Between the hull of a small tracked carrier and each track frame there is a gap of 13 mm. Two cross beams already join them low down; this piece ties the top of the frame to the hull's side. The hull's side is a 4 mm steel wall. Across the gap stands the frame's 6 mm side plate, flush with a 4 mm top plate behind it, both horizontal at the top. Lengthwise, a bolted foot ends 25 mm behind the stay's middle and a window in the hull begins 34 mm ahead of it. The belt runs about 100 mm above. At worst the whole sideways scrub of one track, 2 kN, passes through it. Yearly need: 300.

A short piece of square tube, standing on the frame and butting against the hull, does this with two square saw cuts. I take 35 x 35 x 4 mild steel tube and lay it across the gap.

The length follows from what it must reach: 13 mm of gap, 6 mm of side plate and another 6 mm onto the top plate, so 25 mm. It then bears on both plates, and its weld ties them together as well as to the hull.

With about 470 mm² of wall, 2 kN gives only 4 MPa, or 13 MPa in the lower wall, as the frame pushes there and not at mid-height. The section is chosen for its weld length against the thin hull wall, not for its strength. That hull wall is the weak spot. It is held at the hull's floor, 43 mm below the stay, and 2 kN square to it puts about 600 N mm on each millimetre of its length there. In 4 mm of steel that is about 230 MPa, the yield of mild steel. So the stay can only steady the frame's top, and the cross beams must be able to carry the scrub alone. They are: it acts at the ground, 154 mm below their middle, and bends the two, of the same section as the stay, to about 40 MPa. The weight of the loaded machine, 3.1 kN on each track and 97 mm out from the hull, adds nearly as much. That makes about 75 MPa, far below the 355 MPa at which their steel yields. At 35 mm wide it leaves 7 mm to the bolted foot behind and 16 mm to the window ahead, room for a weld on each side. It is welded in and painted with the hull.

The part in OpenSCAD (millimetres):

```openscad
// Track stay, centred on the origin. Its length runs along z here; on the machine it lies level, across the gap.

$fn = 96;

BEAM = [35, 35, 4, 6];
TRACK_STAY_L = 25;

width = BEAM[0];
height = BEAM[1];
wall = BEAM[2];
radius = BEAM[3];
length = TRACK_STAY_L;

module rounded_rectangle(width, height, radius) {
    offset(r = radius)
        square([width - 2 * radius, height - 2 * radius], center = true);
}

linear_extrude(height = length, center = true)
    difference() {
        rounded_rectangle(width, height, radius);
        rounded_rectangle(width - 2 * wall, height - 2 * wall, radius - wall);
    }
```
